Two gripper jaws run on a pair of profile rails, and this plate holds the rails true. Yearly need: 200. The datum is the middle of its top face, x along the travel.

- **Above:** a channel's two legs, 10 mm wide and 936 mm long, at y = ±95.
- **Below:** rails 28 mm wide and 940 mm long at y = ±125, with twelve M8 holes each at 80 mm pitch.
- **Through it:** two air cylinders, 75 mm square, from x = ±30 to ±251, with axes 8 mm above the top face. Their feet are 120 mm wide, and the rod ends reach x = ±420.
- **Under the middle:** a pinion at the centre and a backing roller at y = ±63, each on an M12 shoulder screw.

Each jaw loads each rail with a tilting moment of 230 N m. Sheet covers hang from the edges.

The rails must lie flat and parallel, so this is a milled plate of 6061, 960 x 330 x 15 mm, rather than a bent or welded one.

Two windows, from x = 22 to 452 mm and 132 mm wide, let cylinders, feet and rod ends through. The 44 mm bridge between them carries the three M12 threads. Outside the windows a 99 mm strip remains on each side, backed by the channel's leg.

Each rail is pushed against two 6 mm pins at x = ±400 before its screws are tightened, so its line doesn't depend on screw holes. At 80 mm pitch, 230 N m puts about 2.9 kN on an M8 screw.

Twelve countersunk M5 holes fix the plate to the channel. Two 5 mm dowel holes go right through, so both pieces are reamed together. Edge threads take the covers. The plate stays bare, since paint would make the seats uneven.

The model, in build123d:

```python
"""Rail plate. The origin is the middle of its underside, where the rails sit; the brief's datum, the top face, is at z = 15."""

from math import acos, asin, atan2, cos, hypot, pi, sin
from typing import NamedTuple
from build123d import *

X, Y, Z = Vector(1, 0, 0), Vector(0, 1, 0), Vector(0, 0, 1)
MODULE = 2
SYNC_TEETH = 30
BEAM_WALL = 10
BEAM_W = 200
RAIL_PLATE_W = 330
RAIL_Y = 125
RAIL_PLATE_L = 960
RAIL_PLATE_T = 15
RAIL_PITCH = 80
SKIRT_T = 2
SKIRT_GAP = 4
SKIRT_SCREW_PITCH = 127
RACK_SIDE = 20
DOWEL_FIT = 0.03
PITCH = {3: 0.5, 4: 0.7, 5: 0.8, 6: 1, 8: 1.25, 10: 1.5, 12: 1.75, 16: 2, 20: 2.5}
CLEARANCE = {3: 3.4, 4: 4.5, 5: 5.5, 6: 6.6, 8: 9, 10: 11, 12: 13.5, 16: 17.5, 20: 24}
CAP_HEAD = {3: (5.5, 2.5), 4: (7, 3), 5: (8.5, 4), 6: (10, 5), 8: (13, 6), 10: (16, 8), 12: (18, 10), 16: (24, 14)}


def facing(at, out, along=None):
    """The plane of a face through at, looking along out."""
    out = Vector(out)
    return Plane(at, x_dir=along or (Y if abs(out.X) > 0.99 else X), z_dir=out)


def grid_of(us, vs):
    return [(u, v) for u in us for v in vs]


def corners_of(u, v):
    return [(u, v), (-u, v), (-u, -v), (u, -v)]


def belt(*circles):
    """The outline that runs anticlockwise round circles (u, v, r); r < 0 is a hollow bend, r = 0 a sharp corner."""
    runs = []
    for (u0, v0, r0), (u1, v1, r1) in zip(circles, circles[1:] + circles[:1]):
        heading = atan2(v1 - v0, u1 - u0) + asin((r0 - r1) / hypot(u1 - u0, v1 - v0))
        out = Vector(sin(heading), -cos(heading))
        runs.append((Vector(u0, v0) + out * r0, Vector(u1, v1) + out * r1))
    edges = []
    for (start, end), (onward, _) in zip(runs, runs[1:] + runs[:1]):
        edges.append(Edge.make_line(start, end))
        if (onward - end).length > 1e-6:
            edges.append(Edge.make_tangent_arc(end, end - start, onward))
    return Face(Wire(edges))


def outline(*corners):
    """A polygon of corners (u, v) or (u, v, radius)."""
    if sum(a[0] * b[1] - b[0] * a[1] for a, b in zip(corners, corners[1:] + corners[:1])) < 0:
        corners = corners[::-1]
    circles = []
    for before, corner, after in zip(corners[-1:] + corners[:-1], corners, corners[1:] + corners[:1]):
        here = Vector(corner[:2])
        back, on = (Vector(before[:2]) - here).normalized(), (Vector(after[:2]) - here).normalized()
        r = corner[2] if len(corner) > 2 else 0
        centre = here + (back + on).normalized() * (r / sin(acos(back.dot(on)) / 2)) if r else here
        circles.append((centre.X, centre.Y, r if on.cross(back).Z > 0 else -r))
    return belt(*circles)


def rectangle(u0, u1, v0, v1, r=0):
    return outline((u0, v0, r), (u1, v0, r), (u1, v1, r), (u0, v1, r))


def oblong(w, h, r=0, at=(0, 0)):
    return rectangle(at[0] - w / 2, at[0] + w / 2, at[1] - h / 2, at[1] + h / 2, r)


def spun(sketch, axis=Z, at=(0, 0, 0)):
    """The sketch (radius, height) revolved about that axis."""
    return facing(at, axis).location * Solid.revolve(Plane.XZ * sketch, 360, Axis.Z)


def cut(*features):
    """Takes holes, seats and faces out of the piece that is being built."""
    if features:
        add([solid for feature in features for solid in feature.solids()], mode=Mode.SUBTRACT)


class Holes(NamedTuple):
    """Like holes in one face: drilled d to depth, then tapped, reamed, counterbored or countersunk."""

    plane: Plane
    spots: list
    d: float
    depth: float
    thread: float = 0
    thread_depth: float = 0
    pitch: float = 0
    sink_d: float = 0
    sink_depth: float = 0  # 0 with a sink_d: a countersink
    reamed: bool = False

    def mouths(self, lift=0):
        return [self.plane.location * Pos(u, v, lift) for u, v in self.spots]

    def solids(self):
        r, rim = self.d / 2, self.sink_d / 2
        side = [(r, 0)]
        if self.thread:
            side = [(self.thread / 2, 0), (self.thread / 2, -self.thread_depth), (r, -self.thread_depth)]
        elif self.sink_depth:
            side = [(rim, 0), (rim, -self.sink_depth), (r, -self.sink_depth)]
        elif rim:
            side = [(rim, 0), (r, r - rim)]
        hole = spun(outline((0, 0), *side, (r, -self.depth), (0, -self.depth - 0.3 * self.d)))
        return [mouth * hole for mouth in self.mouths()]


def tapped(plane, spots, m, depth, pitch=0, through=False):
    pitch = pitch or PITCH[m]
    return Holes(plane, spots, round(m - pitch, 1), depth + (0.5 if through else 3 * pitch), m, depth, pitch)


def clear(plane, spots, m, depth, counterbore=0, countersunk=False):
    sink = CAP_HEAD[m][0] + (1 if m < 12 else 2) if counterbore else round(2.24 * m, 1) if countersunk else 0
    return Holes(plane, spots, CLEARANCE[m], depth + 0.5, sink_d=sink, sink_depth=counterbore)


class Plate(NamedTuple):
    """A piece cut from plate, standing on z = 0: its outline, windows cut with it, and what is drilled or milled after."""

    sketch: Face
    t: float
    windows: list = ()
    cuts: list = ()
    edge: float = 0  # break round the outline and the windows, on both faces


def top(z):
    return Plane.XY.offset(z)


def bottom(z=0):
    return facing((0, 0, z), -Z)


CENTRE = [(0, 0)]
LEG_Y = (BEAM_W - BEAM_WALL) / 2
LEG_BOLTS = grid_of(range(-420, 421, 168), (-LEG_Y, LEG_Y))
LEG_DOWELS = [(380, LEG_Y), (-380, -LEG_Y)]
SYNC_R = MODULE * SYNC_TEETH / 2
RACK_ROLLER_D = 30
RACK_Y = SYNC_R - MODULE + RACK_SIDE / 2
RACK_ROLLERS = grid_of([0], [side * (RACK_Y + (RACK_SIDE + RACK_ROLLER_D) / 2) for side in (1, -1)])  # they back the racks at the mesh
RAIL_W = 28
RAIL_DATUMS = Holes(bottom(), corners_of(400, RAIL_Y - RAIL_W / 2 - 3), 6 - DOWEL_FIT, 12, reamed=True)  # the rails are pushed against pins
RAIL_PLATE_DOWELS = Holes(top(RAIL_PLATE_T), [(x, -y) for x, y in LEG_DOWELS], 5 - DOWEL_FIT, RAIL_PLATE_T + 2, reamed=True)  # right through: the beam is reamed through them
RAIL_HOLES = [RAIL_PITCH * (k - 5.5) for k in range(12)]
SKIRT_SCREWS = [SKIRT_SCREW_PITCH * (k - 3.5) for k in range(8)]
SKIRT_Y = RAIL_PLATE_W / 2 + SKIRT_GAP + SKIRT_T / 2  # of its middle line
SKIRT_SCREW_IN, END_SKIRT_SCREWS = 18, (-140, -80, 80, 140)
RAIL_PLATE_RAIL_TAPS = tapped(bottom(), grid_of(RAIL_HOLES, (-RAIL_Y, RAIL_Y)), 8, RAIL_PLATE_T + 1, through=True)
RAIL_PLATE_SKIRT_TAPS = tapped(top(RAIL_PLATE_T), grid_of(SKIRT_SCREWS, (SKIRT_SCREW_IN - SKIRT_Y, SKIRT_Y - SKIRT_SCREW_IN)), 8, RAIL_PLATE_T + 1, through=True)
RAIL_PLATE_END_TAPS = [tapped(facing((side * RAIL_PLATE_L / 2, 0, RAIL_PLATE_T / 2), X * side), grid_of(END_SKIRT_SCREWS, [0]), 4, 10) for side in (1, -1)]
RAIL_PLATE = Plate(
    oblong(RAIL_PLATE_L, RAIL_PLATE_W, 3),
    RAIL_PLATE_T,
    [rectangle(side * 22, side * 452, -66, 66, 12) for side in (1, -1)],
    [
        clear(bottom(), LEG_BOLTS, 5, RAIL_PLATE_T, countersunk=True),
        tapped(bottom(), CENTRE + RACK_ROLLERS, 12, RAIL_PLATE_T + 1, through=True),
        RAIL_DATUMS,
        RAIL_PLATE_DOWELS,
        RAIL_PLATE_RAIL_TAPS,
        RAIL_PLATE_SKIRT_TAPS,
        *RAIL_PLATE_END_TAPS,
    ],
)
plate = RAIL_PLATE

with BuildPart() as piece:
    with BuildSketch():
        add(plate.sketch)
        for window in plate.windows:
            add(window, mode=Mode.SUBTRACT)
    extrude(amount=plate.t)
    if plate.edge:
        rims = [wire for face in piece.faces().filter_by(Axis.Z) for wire in face.wires() if wire.length > pi * CLEARANCE[20]]  # no screw holes
        chamfer([edge for rim in rims for edge in rim.edges()], plate.edge)
    cut(*plate.cuts)

result = piece.part
```
